- Body of a 750 W servo motor: centres the stator and joins the two end pieces, whose faces are 72.5 mm apart.
- Datum: front end face and axis. Angles run anticlockwise from the right, seen from the rear with the top up.
- Stator: 76.4 ± 0.02 mm across, 45 long, front at 11.5. Resin cast round it afterwards must find a hold against 7.16 N m, 80 K above room temperature.
- End pieces: 76.31 mm pilots, 4.5 long, each with an O-ring 1.4 mm in. Four M4 screws each, on an 84 mm circle at 31° and every 90° on, reach 7.1 mm in.
- Cover, from the rear: four M3 screws on an 82 mm circle at 59° and every 90° on, reaching 8 mm in.
- Outside: within an 80 mm square; 8.5 mm bolt heads on a 90 mm circle at 45° stay clear.
- Top: three 1.6 mm wires leave at 65.4; M2.5 lid screws at 55.5, 13.5 either side; M3 earth screw at 67, 12.4 to the left, seen from the rear.
- 60,000 a year.

The outline can stay the same over the whole length, so I extrude it in 6063-T6 and machine the rest. Corners relieved to 26.3 mm from the centre lines clear the bolt heads and leave lobes for the tapped holes. The tube's thinnest wall is 1.7 mm; 1.3 mm is left between the M3 threads and the bore.

One 76.33 mm H6 bore serves both pilots and the stator, which is shrunk in by 0.07 mm and stops on a ledge of 75.4 mm. Over 80 K that fit loses 11e-6 × 76.4 × 80 = 0.067 mm, so the resin needs its own hold: it hooks round the ledge, ramped at the front, and fills the 12 x 5 mm wire opening.

M4 threads are 10.5 mm deep and M3 threads 9.5, beyond their screws' reach. The lid and earth holes go through the wall, which is about 4 mm thick there. Fine grooves run along both sides. Anodising is masked where the earth needs bare metal.

The model, in FreeCAD:

```python
"""Frame. z = 0 is its front end face, with z pointing to the rear and y up.

A size named ..._AT is a distance behind the motor's mounting face, which lies 9.5 ahead of z = 0.
"""

import math
import FreeCAD as App
import Part
from FreeCAD import Vector

FLANGE = 80
LOBE, LOBE_R, RELIEF_R = 26.3, 3.5, 6.5
GROOVES, GROOVE_FROM, GROOVE_PITCH, GROOVE_W, GROOVE_DEPTH = 10, 15, 0.8, 0.5, 0.15
FRAME_AT = 9.5
BRACKET_AT = 82
FRAME_L = BRACKET_AT - FRAME_AT
TIE_R = 42
TIE_ANGLE = 31
TIE_THREAD = 10.5
COVER_SCREW_R = 41
COVER_SCREW_ANGLE = 90 - TIE_ANGLE
COVER_THREAD = 9.5
STATOR_D = 76.4
STACK_L = 45
STACK_AT = 21
STACK_END = STACK_AT + STACK_L
REAR_WALL_H = 6.5
BOARD_T = 1.6
RING_BOARD_AT = STACK_END + REAR_WALL_H
SHRINK = 0.07  # centres the stator; the resin, cast in the frame round the ledge and into the lead opening, holds it when heat eases the fit
FRAME_BORE = STATOR_D - SHRINK
LEDGE_D, LEDGE_L, LEDGE_RAMP, LEAD_IN = 75.4, 3, 2, 0.5
OPENING_W, OPENING_L, OPENING_R = 12, 5, 2.2
CAP_SCREW_X = 13.5
CAP_SCREW_AT = 65
EARTH_X = 12.4
EARTH_AT = 76.5
CORE_D = 1.6
CORE_AT = RING_BOARD_AT + BOARD_T + CORE_D / 2  # the phase cores lie on the board, and rise through the frame's opening


def polar(radius, angle):
    return radius * math.cos(math.radians(angle)), radius * math.sin(math.radians(angle))


def circle_of(radius, count, first):
    return [polar(radius, first + k * 360 / count) for k in range(count)]


def turned(corners, angle):
    """Corners (x, y) or (x, y, radius) turned about the origin."""
    c, s = polar(1, angle)
    return [(x * c - y * s, x * s + y * c, *rest) for x, y, *rest in corners]


def all_round(corners, count):
    return [corner for k in range(count) for corner in turned(corners, k * 360 / count)]


def rounded(corners):
    """The face inside corners (x, y) or (x, y, radius)."""
    points = [Vector(corner[0], corner[1], 0) for corner in corners]
    starts, ends, arcs = [], [], []
    for k, corner in enumerate(corners):
        p = points[k]
        start, end, arc = p, p, None
        if corner[2:]:
            radius = corner[2]
            back = (points[k - 1] - p).normalize()
            ahead = (points[(k + 1) % len(points)] - p).normalize()
            half = back.getAngle(ahead) / 2
            start = p + back * (radius / math.tan(half))
            end = p + ahead * (radius / math.tan(half))
            middle = p + (back + ahead).normalize() * (radius / math.sin(half) - radius)
            arc = Part.Arc(start, middle, end).toShape()
        starts.append(start)
        ends.append(end)
        arcs.append(arc)
    edges = []
    for k, arc in enumerate(arcs):
        if arc:
            edges.append(arc)
        edges.append(Part.LineSegment(ends[k], starts[(k + 1) % len(starts)]).toShape())
    return Part.Face(Part.Wire(edges))


def half_section(corners):
    """Corners (radius, z) as a face to revolve about z."""
    points = [Vector(r, 0, z) for r, z in corners]
    return Part.Face(Part.makePolygon(points + points[:1]))


TIE_SPOTS = circle_of(TIE_R, 4, TIE_ANGLE)
COVER_SPOTS = circle_of(COVER_SCREW_R, 4, COVER_SCREW_ANGLE)


def body_corners():
    """The square with its corners relieved for the mounting bolts."""
    side = FLANGE / 2
    return all_round([(side, LOBE, LOBE_R), (LOBE, LOBE, RELIEF_R), (LOBE, side, LOBE_R)], 4)


def groove_corners():
    """The fine lengthwise grooves in both sides of the frame, each a shallow vee."""
    heights = [way * (GROOVE_FROM + k * GROOVE_PITCH) for way in (-1, 1) for k in range(GROOVES)]
    return [[(side * FLANGE / 2, y - GROOVE_W / 2), (side * (FLANGE / 2 - GROOVE_DEPTH), y), (side * FLANGE / 2, y + GROOVE_W / 2)] for side in (-1, 1) for y in heights]


def bore_profile():
    """(radius, z) through the frame from its rear end: one bore for both pilots and the stator, which stops on a ledge."""
    r, ledge, stop = FRAME_BORE / 2, LEDGE_D / 2, STACK_AT - FRAME_AT
    return [(r + 0.3, FRAME_L), (r, FRAME_L - LEAD_IN), (r, stop), (ledge, stop), (ledge, stop - LEDGE_L), (r, stop - LEDGE_L - LEDGE_RAMP), (r, LEAD_IN), (r + 0.3, 0)]


FRAME_TOP_HOLES = [(-CAP_SCREW_X, CAP_SCREW_AT - FRAME_AT, 2.5, 0.45), (CAP_SCREW_X, CAP_SCREW_AT - FRAME_AT, 2.5, 0.45), (-EARTH_X, EARTH_AT - FRAME_AT, 3, 0.5)]  # x, z, thread, pitch
FRAME_END_HOLES = [(TIE_SPOTS, 0, 1, 4, 0.7, TIE_THREAD), (TIE_SPOTS, FRAME_L, -1, 4, 0.7, TIE_THREAD), (COVER_SPOTS, FRAME_L, -1, 3, 0.5, COVER_THREAD)]  # spots, z, way, thread, pitch, depth


def tapped_hole(d, pitch, depth, drilled):
    """Half section of a blind tapped hole from z = 0 along +z, with the drill's point."""
    core = (d - pitch) / 2
    return half_section([(0, 0), (d / 2, 0), (d / 2, depth), (core, depth), (core, drilled), (0, drilled + core / math.tan(math.radians(70)))])


frame = rounded(body_corners()).extrude(Vector(0, 0, FRAME_L))
frame = frame.cut([rounded(groove).extrude(Vector(0, 0, FRAME_L)) for groove in groove_corners()])
bore = half_section([(0, FRAME_L), *bore_profile(), (0, 0)])
frame = frame.cut(bore.revolve(Vector(0, 0, 0), Vector(0, 0, 1), 360))

w, l = OPENING_W / 2, OPENING_L / 2
opening = rounded([(-w, -l, OPENING_R), (w, -l, OPENING_R), (w, l, OPENING_R), (-w, l, OPENING_R)])  # lead opening
opening.Placement = App.Placement(Vector(0, FLANGE / 2, CORE_AT - FRAME_AT), App.Rotation(Vector(1, 0, 0), 90))
holes = [opening.extrude(Vector(0, -8, 0))]
for x, z, d, _ in FRAME_TOP_HOLES:
    holes.append(Part.makeCylinder(d / 2, 8, Vector(x, FLANGE / 2, z), Vector(0, -1, 0)))
frame = frame.cut(holes)

holes = []
for spots, z, way, d, pitch, depth in FRAME_END_HOLES:
    hole = tapped_hole(d, pitch, depth, depth + 3 * pitch).revolve(Vector(0, 0, 0), Vector(0, 0, 1), 360)
    if way < 0:
        hole = hole.rotated(Vector(0, 0, 0), Vector(1, 0, 0), 180)
    holes += [hole.translated(Vector(x, y, z)) for x, y in spots]
frame = frame.cut(holes)

result = frame
Part.show(result)
```
